Wood, tile and short carpet are the floors for this tyre, which gives a 500 g robot its grip. Its outside diameter is fixed at 65 mm by the axle's height. The hub's rim is 51.6 mm across and 25 mm wide, and has a raised band in the middle, 53.6 mm across and 19.5 mm wide. The nearest point of the robot's body is 15.8 mm inboard of the rim's mid-plane. Each tyre carries 2.5 N and pushes with up to 2.5 N when the motor stalls. It is fitted by hand, without glue. 6,000 are needed a year.

Pushing with as much force as it carries needs a friction near 1, so the tyre is natural rubber, pressed in a mould.

It is 25 mm wide, with a bead of 2.7 mm at each edge that drops beside the hub's band. The bore is 50.4 mm; the 1.2 mm of stretch grips the rim without glue. Between the beads the tyre is hollow, with 2.6 mm of air over the band, so the tread can give a little under so light a robot. The open inside also lets the cured tyre stretch off its core.

The tread has two rows of 20 teardrop blocks. Their grooves are about 1.4 mm deep and leave 1.2 mm of rubber beneath. Such grooves can't be drawn out sideways, so four segments of the mould form the tread and move away outward. There are 30 notches along each edge, and a fine rib round the middle brings the diameter to 65 mm.

CAD program (FreeCAD, mm):

```python
"""Tyre."""

import math
import FreeCAD as App
import Part
from FreeCAD import Vector

TYRE_D, TYRE_W, TYRE_WALL, TYRE_CROWN, TYRE_EDGE = 65, 25, 2.7, 0.7, 1.5
TREAD_PITCHES, TREAD_ROW, TREAD_FLOOR = 20, 5, 30.6
DROP_R, DROP_L, DROP_TIP, DROP_GROOVE = 2, 7.6, 0.4, 1.5
NOTCHES, NOTCH_W, NOTCH_IN, NOTCH_FLOOR = 30, 2, 2.4, 30.5
RIB_W, RIB_H = 0.8, 0.4
RIM_R = 25.8
BEAD_STRETCH = 0.6
ORIGIN, AXIS = Vector(0, 0, 0), Vector(0, 0, 1)


def polar(radius, degrees):
    return radius * math.cos(math.radians(degrees)), radius * math.sin(math.radians(degrees))


def outline(x, points):
    """Solid TYRE_WALL deep, outward from x: arc, line, arc, line through six (y, z) points."""
    a, b, c, d, e, f = [Vector(x, y, z) for y, z in points]
    wire = Part.Wire([
        Part.Arc(a, b, c).toShape(),
        Part.makeLine(c, d),
        Part.Arc(d, e, f).toShape(),
        Part.makeLine(f, a),
    ])
    return Part.Face(wire).extrude(Vector(TYRE_WALL, 0, 0))


def teardrop(grow):
    """One tread block, its round end toward +y, grown all round."""
    big, small = DROP_R + grow, DROP_TIP + grow
    head, tail = DROP_L / 2 - DROP_R, DROP_TIP - DROP_L / 2
    lean = 90 + math.degrees(math.asin((big - small) / (head - tail)))
    (ax, ay), (bx, by) = polar(big, lean), polar(small, lean)
    return outline(TREAD_FLOOR, [
        (head + ax, -ay), (head + big, 0), (head + ax, ay),
        (tail + bx, by), (tail - small, 0), (tail + bx, -by),
    ])


def around(shape, height, count):
    """Copies of shape round the axis, in one row at +height and one at -height."""
    return [
        shape.translated(Vector(0, 0, z)).rotated(ORIGIN, AXIS, (i + 0.5) * 360 / count)
        for z in (height, -height)
        for i in range(count)
    ]


crown, half, bead = TYRE_D / 2 - RIB_H, TYRE_W / 2, RIM_R - BEAD_STRETCH
lining, inner = crown - TYRE_WALL, half - TYRE_WALL

# runs round one block and into the next groove
groove = teardrop(DROP_GROOVE).cut(teardrop(0))

notch_r = NOTCH_W / 2
notch_end = NOTCH_IN - notch_r
notch = outline(NOTCH_FLOOR, [
    (notch_r, notch_end), (0, NOTCH_IN), (-notch_r, notch_end),
    (-notch_r, -notch_end), (0, -NOTCH_IN), (notch_r, -notch_end),
])

# the crown is an arc about (crown_x, 0), rounded into the side walls
crown_r = (half ** 2 + TYRE_CROWN ** 2) / (2 * TYRE_CROWN)
crown_x = crown - crown_r
edge_angle = math.degrees(math.asin((half - TYRE_EDGE) / (crown_r - TYRE_EDGE)))
rib_angle = math.degrees(math.asin(RIB_W / 2 / crown_r))
edge_x = crown_x + polar(crown_r - TYRE_EDGE, edge_angle)[0]
edge_mid = polar(TYRE_EDGE, (edge_angle + 90) / 2)
lining_mid = polar(TYRE_EDGE, 45)


def half_section(side):
    """Edges from the centre rib round the bead to the lining, above (1) or below (-1)."""
    def point(x, z):
        return Vector(x, 0, side * z)

    def on_crown(degrees):
        x, z = polar(crown_r, degrees)
        return point(crown_x + x, z)

    return [
        Part.makeLine(point(crown + RIB_H, RIB_W / 2), on_crown(rib_angle)),
        Part.Arc(
            on_crown(rib_angle),
            on_crown((rib_angle + edge_angle) / 2),
            on_crown(edge_angle),
        ).toShape(),
        Part.Arc(
            on_crown(edge_angle),
            point(edge_x + edge_mid[0], half - TYRE_EDGE + edge_mid[1]),
            point(edge_x, half),
        ).toShape(),
        Part.makeLine(point(edge_x, half), point(bead, half)),
        Part.makeLine(point(bead, half), point(bead, inner)),
        Part.makeLine(point(bead, inner), point(lining - TYRE_EDGE, inner)),
        Part.Arc(
            point(lining - TYRE_EDGE, inner),
            point(lining - TYRE_EDGE + lining_mid[0], inner - TYRE_EDGE + lining_mid[1]),
            point(lining, inner - TYRE_EDGE),
        ).toShape(),
    ]


section = half_section(1)
section.append(Part.makeLine(
    Vector(lining, 0, inner - TYRE_EDGE), Vector(lining, 0, TYRE_EDGE - inner)))
section += reversed(half_section(-1))
section.append(Part.makeLine(  # centre rib
    Vector(crown + RIB_H, 0, -RIB_W / 2), Vector(crown + RIB_H, 0, RIB_W / 2)))

tyre = Part.Face(Part.Wire(section)).revolve(ORIGIN, AXIS, 360)
tyre = tyre.cut(around(groove, TREAD_ROW, TREAD_PITCHES))
tyre = tyre.cut(around(notch, half, NOTCHES))

result = tyre
Part.show(result)
```
